A crank swings 55° each way in front of the open end of a steel barrel, 266 mm in bore, and fingers and paint must be kept out of that mouth. The barrel is round on one side only: from there its wall runs on straight at both edges, for 45 mm, to the housing's wall, which stands 30 mm taller. The guard turns with the crank, lying against its back face 3 mm in front of the barrel's end, and screws to it with three M4 at 80 mm radius, at 30°, 150° and 270° from the line to the crank's outer pin. Three things pass through: a fixed 86 mm sleeve on the axis, a welded 30 mm square lug centred 98 mm out at 0°, and a 30 mm round collar 72 mm out at 211°. Thirty a year are built.

Nothing loads this piece except a careless hand, so it is a flat disc of 2 mm S235, laser-cut and powder coated. Two millimetres fit the 3 mm space and leave 1 mm to the barrel's end.

Its 260 mm diameter leaves 3 mm inside the line of the barrel's bore, where this is round. That is too narrow for a finger, and a disc that stays inside this line can't rub on the barrel's rim if the rim isn't quite flat.

Along the two straight parts the gap widens, to 133 - √(130² - 45²) = 11 mm at their ends, and there a finger can get in. The disc alone doesn't guard these corners. So a fixed plate of 2 mm steel at each of them is asked of the housing's designer: welded inside the wall, flush with the barrel's end, with its inner edge at 133 mm radius from the axis, and reaching 60 mm past the end of the straight part. This leaves 133 - 130 = 3 mm round the disc there too.

These plates don't stop a hand that goes in over the disc: the drive plate, which lies on the housing's wall, is 30 mm from the barrel's end, and past the disc the housing is open. So a strip of 2 mm steel, 25 mm high, welded on edge under the drive plate, is asked of that plate's designer. It runs round the crank's hub at 110 mm radius, on the housing's side, and its ends turn out to the housing's wall 10 mm past the straight parts. It leaves 30 - 3 - 25 = 2 mm over the disc. The model below has only the disc: the fixed plates belong to the housing and the strip to the drive plate. Without them the mouth isn't guarded, and the robot mustn't run.

The central hole is 92 mm, which clears the fixed sleeve by 3 mm as the crank turns. The lug gets a 42 mm square window with 5 mm corners, because its weld needs room round the foot. The collar turns with the guard, so 1 mm all round is enough there. Both openings let the guard slip on after lug and collar are in place.

The part in CadQuery (millimetres):

```python
"""Crank guard."""

import math
import cadquery as cq


def polar(radius, angle):
    return radius * math.cos(math.radians(angle)), radius * math.sin(math.radians(angle))


CLEAR = {3: 3.4, 4: 4.5, 5: 5.5, 6: 6.6, 8: 9, 10: 11, 12: 13.5, 16: 17.5, 24: 26}
SPINE_STOP_RADIUS = 98
STOP_LUG = 30
LEVER_PIN_COLLAR = 30
ELBOW_LEVER = (72, 211)
GUARD_D = 260
GUARD = 2
GUARD_CIRCLE = 160

stop_window = (
    cq.Workplane("XY")
    .center(SPINE_STOP_RADIUS, 0)
    .rect(STOP_LUG + 12, STOP_LUG + 12)
    .extrude(GUARD)
    .edges("|Z")
    .fillet(5)
)

guard = (
    cq.Workplane("XY")
    .circle(GUARD_D / 2)
    .circle(92 / 2)
    .extrude(GUARD)
    .cut(stop_window)
    .faces(">Z")
    .workplane(origin=(0, 0, GUARD))
    .pushPoints([polar(*ELBOW_LEVER)])
    .hole(LEVER_PIN_COLLAR + 2)
    .faces(">Z")
    .workplane(origin=(0, 0, GUARD))
    .polarArray(GUARD_CIRCLE / 2, 30, 360, 3)
    .hole(CLEAR[4])
)

result = guard
```
